- One cross-frame in the nose of a solar drone. It holds the thin body skin in shape round the central tube, and backs the rear end of a removable hatch.
- Datum: the tube's axis. The tube is 120 mm across.
- Skin: 3 mm thick. Its outside is two half ellipses that meet 21 mm above the datum, 147 mm out on each side; the top is at 198 mm and the bottom at -144 mm. From 115 mm above the datum upward this skin is the hatch, which comes off; below that it is fixed.
- Hatch screws: two, through the skin's outside at 90 mm left and right and 160 mm up, square to the skin. Each enters a block 14 mm square and 18 mm long, which lies against the skin's inside and needs a seat.
- Cables: a bundle 37 mm wide and 34 mm high, centred 105 mm above the datum.
- Load: air suction on the hatch, about 7 N a screw.
- Needed: 6 a year, for air down to -75 °C.

At 7 N a screw this piece is there for shape, so I cut it by laser from 6 mm foam sheet. That needs no tool, and the thickness gives the skin and the tube a 6 mm wide glue line.

The outline is 0.3 mm larger all round than the inside of the skin, so the former presses into its glue. That glue goes on the fixed skin only: from 115 mm up the rim and the outer ends of the screw blocks stay dry, and the screws draw the hatch down on them, so that it still comes off. The hole for the tube is 120.2 mm, which leaves 0.1 mm of glue all round.

Two notches, 14.2 mm wide and square to the skin, take the screw blocks. They run about 3 mm deeper than the blocks, so a block seats against the skin and not on the notch's floor. Glue in the 0.1 mm on each side of a block holds it in the foam, also with the hatch off: 7 N on two faces of 18 x 6 mm is 0.03 MPa. A 50 mm hole above the tube passes the cables and leaves 20 mm of foam between the two. A second 50 mm hole lies below the tube.

The model, in build123d:

```python
"""Former B."""

import math
from build123d import *

WALL = 3  # foam shells
BOOM_Z = 180
BODY = (
    (-6400, 69, 111, 180, 249), (-5500, 80, 98, 180, 262), (-4500, 94, 82, 180, 278), (-3400, 118, 54, 178, 306),
    (-2600, 142, 10, 162, 336), (-2000, 170, -70, 132, 380), (-1450, 200, -150, 120, 450), (-900, 200, -150, 120, 512),
    (-450, 200, -150, 120, 530), (50, 200, -150, 120, 465), (500, 168, -142, 90, 365), (1000, 138, -128, 50, 235),
    (1600, 122, -122, 18, 158), (2200, 130, -128, 16, 166), (2900, 152, -150, 22, 206), (3500, 172, -178, 18, 228),
    (3950, 180, -194, 6, 220), (4250, 172, -182, 0, 190), (4515, 142, -142, 0, 142),
)
BODY_Y = (BODY[0][0], BODY[-1][0])
COWL_Y = (4140, BODY_Y[1])
BOND = 0.1  # glue line
NOSE_TUBE = (120, 0.8, -1420, 4420)
BOOM_TUBE = (130, 0.7, -9840, -750)
FAN = (25, 160, 80, 25)  # x, z, diameter, length
MOTOR_WAY = (-50, 150, 46)
FORMER = 6
SQUEEZE = 0.3  # a former is cut so much over, and presses into its glue
FORMERS = {  # y: the tube that it sits on, its round holes (x, z, diameter), the angles of its cover screws
    3935: (0, (FAN[:3], MOTOR_WAY), (52, 128)),
    2750: (0, ((0, 105, 50), (0, -102, 50)), (52, 128)),
    1600: (0, ((0, 105, 50),), ()),
    400: (0, ((0, 105, 50), (0, 235, 150)), (66, 114)),
    -2025: (1, ((0, 15, 110), (0, 305, 70)), (30, 90, 150)),
    -3400: (1, (), ()),
    -5000: (1, (), ()),
    COWL_Y[0] + 25: (0, [(116 * math.cos(a), 116 * math.sin(a), 90) for a in map(math.radians, range(30, 360, 60))], (60, 120, 240, 300)),  # open to the cooling air
}
FORMER_Y = list(FORMERS)
LUG = (14, 18)  # square, depth


def sin(angle):
    return math.sin(math.radians(angle))


def cos(angle):
    return math.cos(math.radians(angle))


def blend(rows, at):
    """The row at a place between the given rows, on a smooth curve that never overshoots them."""
    k = max(0, min(len(rows) - 2, sum(r[0] <= at for r in rows) - 1))
    rate = lambda i, c: (rows[i + 1][c] - rows[i][c]) / (rows[i + 1][0] - rows[i][0])

    def slope(i, c):
        p, q = rate(max(i - 1, 0), c), rate(min(i, len(rows) - 2), c)
        return 2 * p * q / (p + q) if p * q > 0 else 0

    h = rows[k + 1][0] - rows[k][0]
    t = (at - rows[k][0]) / h
    return [(1 + 2 * t) * (1 - t) ** 2 * rows[k][c] + t * (1 - t) ** 2 * h * slope(k, c) + t * t * (3 - 2 * t) * rows[k + 1][c] + t * t * (t - 1) * h * slope(k + 1, c) for c in range(1, len(rows[0]))]


def body_point(y, angle, depth=0, broad=1):
    """A point of the body's section at y: two half ellipses that meet at the widest line."""
    half, low, mid, high = blend(BODY, y)
    return Vector((half * broad - depth) * cos(angle), y, mid + ((high - mid if sin(angle) > 0 else mid - low) - depth) * sin(angle))


def on_body(y, angle):
    """A frame on the body's outside: z out of the skin, x round the section."""
    round_way, along = body_point(y, angle + 0.1) - body_point(y, angle - 0.1), body_point(y + 1, angle) - body_point(y - 1, angle)
    return Location(Plane(body_point(y, angle), round_way, along.cross(round_way)))


def disc(x, y, d):
    return Face(Wire.make_circle(d / 2, Plane((x, y, 0))))


def plate(outline, holes, thickness, plane=Plane.YZ):
    """A flat piece, centred on its plane."""
    with BuildPart() as piece:
        with BuildSketch(plane):
            add(outline)
            if holes:
                add(holes, mode=Mode.SUBTRACT)
        extrude(amount=thickness / 2, both=True)
    return piece.part


def oblong(x0, x1, y0, y1):
    return Face(Wire.make_polygon([(x0, y0), (x1, y0), (x1, y1), (x0, y1)]))


y = FORMER_Y[1]

on_boom, holes, screws = FORMERS[y]
point = lambda angle: ((p := body_point(y, angle, WALL - SQUEEZE)).X, p.Z)
outline = Face(Wire([Edge.make_three_point_arc(point(a), point(a + 15), point(a + 30)) for a in range(0, 360, 30)]))
cuts = [disc(0, BOOM_Z * on_boom, (BOOM_TUBE if on_boom else NOSE_TUBE)[0] + 2 * BOND), *(disc(*hole) for hole in holes)]
for angle in screws:
    at = Plane(on_body(y, angle))
    cuts.append(oblong(-LUG[0] / 2 - BOND, LUG[0] / 2 + BOND, -5, LUG[1] + 2 * WALL).moved(Location(Plane((at.origin.X, at.origin.Z, 0), (at.x_dir.X, at.x_dir.Z, 0), (0, 0, 1)))))

result = plate(outline, cuts, FORMER, Plane.XZ)
```
